- Seals a battery hatch on the side of a robot's connector box.
- The hatch is a flat steel plate, 96 x 148 mm and 3 mm thick, with 4 mm corner radii. It closes a 76 x 114 mm window. Both are centred on the datum.
- Four M4 screws at (±38, ±66) pull it down.
- Round each screw a steel ring, 8 mm outside and 2 mm high, sets the gap between hatch and box.
- The plate must not bow enough to leak between screws, which are up to 132 mm apart.
- Splashes and dust to IP65, 0 to 45 °C.
- The hatch is opened every few years; the seal stays on the box.
- 600 a year.

A thin plate with only four screws can't press hard rubber. Soft closed-cell EPDM foam seals at a low force and takes in no water. It is bought with one self-adhesive face, which is stuck to the box, so that the seal stays there when the hatch comes off.

The sheet is 3 mm thick and is squeezed to the rings' 2 mm. I expect about 0.4 N per millimetre. Over some 450 mm of strip that is 180 N, or 45 N a screw, which should bow the plate little; this is to be tested.

The strip is 10 mm wide and follows the plate's edge. The screws lie on its inner edge, so a 15 mm round lug surrounds each one. An 8 mm hole in the lug holds the ring in place, and foam goes all the way round it.

A steel-rule die cuts the shape in one stroke, and the tool is cheap enough for 600 a year.

CAD program (CadQuery, mm):

```python
"""Hatch gasket."""

import cadquery as cq

FOAM_SHEET, FOAM_WIDE, FOAM_STOP = 3, 10, (4.3, 8)  # closed-cell EPDM gaskets, as cut, and the rings round their screws

HATCH_SIZE = (96, 148)
HATCH_SCREWS = [(i * 38, j * 66) for i in (-1, 1) for j in (-1, 1)]

sheet = (
    cq.Workplane("XY")
    .rect(*HATCH_SIZE)
    .extrude(FOAM_SHEET)
    .edges("|Z")
    .fillet(4)
)
opening = (
    cq.Workplane("XY")
    .rect(*(side - 2 * FOAM_WIDE for side in HATCH_SIZE))
    .extrude(FOAM_SHEET)
)
pads = cq.Workplane("XY").pushPoints(HATCH_SCREWS).circle((FOAM_STOP[1] + 7) / 2).extrude(FOAM_SHEET)
holes = cq.Workplane("XY").pushPoints(HATCH_SCREWS).circle(FOAM_STOP[1] / 2).extrude(FOAM_SHEET)

result = sheet.cut(opening).union(pads).cut(holes)
```
